- A rubbing strip under the belly of a 24 kg pipe crawler. It takes the scrape when the crawler grounds on a pipe joint or a stone, and spares the anodised aluminium above.
- Datum: centre of the belly, x to the side, y forward. The belly is flat for y ±161 and slopes up beyond. Along each side a joint between hull block and side plate runs at x = 59; the plate ends at x = 67.
- Fixing threads in the hull: M4, 7 mm grip, at x = 54 and y = −120, 0 and 120.
- The belly is 60 mm above the floor; at least 50 mm must stay free.
- Load: the full weight, 240 N, on one strip, while sliding.
- Sewage and grit. It is replaced on site. 300 a year.

This is a wearing part, so it should be cheap, slippery and quick to change. Acetal slides on wet concrete, takes up little water and mills cleanly from sheet. Steel would last longer but weigh over five times as much.

The strip is 318 mm long, just inside the 322 mm flat. At 14 mm wide it runs from x = 48 to 62, so it also covers the joint at x = 59. Its 7 mm thickness leaves 53 mm of ground clearance.

Three countersunk M4 screws hold it. They lie 1 mm inboard of its middle, where the hull's threads are. The countersinks are 2.2 mm deep, which leaves 2.8 mm of acetal under each head. The heads are sunk 2 mm in 9 mm counterbores, so there is 2 mm to wear before the screws scrape too. A 5 mm strip with flush heads would have the same acetal under them and the same grip, but 0 mm to wear, and grit would grind away the sockets that must let the strip off on site. For the same reason a strip is changed before it is worn down to 5 mm.

A 1 mm chamfer round the lower edge and 4 mm corner radii help it ride over edges. A 1.5 mm chamfer would meet the rims of the counterbores; this one leaves 0.5 mm between them.

The model, in CadQuery:

```python
"""Skid, drawn upside down: x runs along the crawler, y outward and z down, from the belly at 55 to the side of its centre."""

import cadquery as cq

CLEARANCE = {2: 2.4, 2.5: 2.9, 3: 3.4, 4: 4.5, 5: 5.5, 6: 6.6}
SUNK_HEAD = 2.24
SKID_X, SKID_W, SKID_T, SKID_L = 55, 14, 7, 318
SKID_SCREW_X, SKID_SCREW_YS = 54, (-120, 0, 120)
SKID_SCREW_SUNK, SKID_SCREW_BORE = 2, 9  # the strip may wear by as much as the heads are sunk

screws = [(y, SKID_SCREW_X - SKID_X) for y in SKID_SCREW_YS]

skid = (
    cq.Workplane("XY")
    .box(SKID_L, SKID_W, SKID_T, centered=(True, True, False))
    .edges("|Z")
    .fillet(4)
    .faces(">Z")
    .edges()
    .chamfer(1)  # stays clear of the counterbores
    .faces(">Z")
    .workplane(origin=(0, 0, 0))
    .pushPoints(screws)
    .hole(SKID_SCREW_BORE, SKID_SCREW_SUNK)
    .faces(">Z")
    .workplane(offset=-SKID_SCREW_SUNK, origin=(0, 0, 0))
    .pushPoints(screws)
    .cskHole(CLEARANCE[4], SUNK_HEAD * 4, 90)
)

result = skid
```
